Design the fitting that joins a robot's upper-arm tube to a joint housing; there is one at each end of the tube. Heights are from the housing's face. The housing offers a 44 mm pilot bore, eight M5 threads on a 98 circle (first at 22.5°, then every 45°) and a 6 mm dowel on the same circle at 81.5°, standing 5 proud.

The tube is 84 outside and bored 77 for a depth of 26. Its end stands at 8, and it has four 4.5 cross holes 7 from that end, at 45°, 135° and so on. A rubber cover with 3 mm wall hides the seam. It must be 118 across, like the housing's barrel, and so stands 1.5 proud of the housing's face, which is 115 across. Three wires, up to 2.5 thick, pass through the middle.

A closing brake puts 242 N m through it, bending or twisting. It must be light. 600 a year.

It comes down to a flange and a spigot on one axis, so I turn it from 6061 in one piece, which keeps tube and housing in line.

The flange is 8 mm thick, to put the tube's end where it belongs, and 112 across, which leaves 3 mm a side for the rubber cover. A 43.96 pilot, 2.5 high, centres it in the housing. Eight 5.5 holes take M5 screws. In bending the most loaded one sees 4 × 242 / (8 × 0.098), about 1.2 kN. Their 8.5 heads stay nearly 3 mm clear of the tube. A 6.1 hole takes the dowel, which sets the angle.

The spigot is 76.94 across and 25 long, leaving 0.03 mm a side for adhesive. Its bore is 63, so the 7 mm wall gives the four M4 cross screws a full thread. The 38 mm opening through the flange saves weight and passes the wires easily.

CAD program (FreeCAD, mm):

```python
"""Upper end piece."""

from math import cos, radians, sin
import FreeCAD as App
import Part
from FreeCAD import Vector

CLEAR = {2: 2.4, 2.5: 2.9, 3: 3.4, 4: 4.5, 5: 5.5, 6: 6.6, 8: 9}
SLIP = 0.04  # off a pilot's diameter
BOND = 0.06  # off a bonded shaft's diameter
LEAD = 0.5  # lead-in chamfer


class LARGE:
    barrel = 118
    pilot = 44
    port_circle = 98
    port_screw = 5
    dowel = 6
    twist = 14


PILOT_DEPTH = 2.5
PORT_SCREWS = 8
LARGE.dowel_angle = 1.5 * 360 / PORT_SCREWS + LARGE.twist  # the dowel stands twist degrees past the second screw
UPPER_TUBE = 84
UPPER_SEAT = 77
END_FLANGE = 8
END_SPIGOT = 25
CROSS_SCREW_Z = 7
BAND_WALL = 3


def section(*corners):
    """Half section for a revolve about z, from corners (diameter, z) or (diameter, z, chamfer)."""
    spots, points = [Vector(c[0] / 2, 0, c[1]) for c in corners], []
    for k, (corner, spot) in enumerate(zip(corners, spots)):
        beside = (spots[k - 1], spots[(k + 1) % len(spots)])
        points += [spot + (other - spot).normalize() * corner[2] for other in beside] if len(corner) > 2 else [spot]
    return Part.Face(Part.makePolygon(points + points[:1]))


def on_circle(d, count, start=0, z=0):
    return [Vector(d / 2 * cos(radians(start + 360 * k / count)), d / 2 * sin(radians(start + 360 * k / count)), z) for k in range(count)]


def port_holes(j, z=0):
    return on_circle(j.port_circle, PORT_SCREWS, 180 / PORT_SCREWS, z)


def dowel_at(j, z=0):
    return on_circle(j.port_circle, 2, j.dowel_angle, z)[0]


def upper_end_section():
    j, top = LARGE, END_FLANGE + END_SPIGOT
    rim = j.barrel - 2 * BAND_WALL
    return section((j.pilot - 6, -PILOT_DEPTH, 1), (j.pilot - SLIP, -PILOT_DEPTH, LEAD), (j.pilot - SLIP, 0), (rim, 0, LEAD), (rim, END_FLANGE, LEAD), (UPPER_SEAT - BOND, END_FLANGE),
                   (UPPER_SEAT - BOND, top, 1), (UPPER_SEAT - 14, top, 1), (UPPER_SEAT - 14, END_FLANGE), (j.pilot - 6, END_FLANGE, 1))


end = upper_end_section().revolve(Vector(0, 0, 0), Vector(0, 0, 1), 360)

holes = [Part.makeCylinder(CLEAR[LARGE.port_screw] / 2, END_FLANGE + 2, p) for p in port_holes(LARGE, -1)]
holes.append(Part.makeCylinder((LARGE.dowel + 0.1) / 2, END_FLANGE + 2, dowel_at(LARGE, -1)))
for p in on_circle(UPPER_TUBE, 4, 45, END_FLANGE + CROSS_SCREW_Z):
    holes.append(Part.makeCylinder(4 / 2, 14, p, Vector(-p.x, -p.y, 0)))

result = end.cut(holes)
Part.show(result)
```
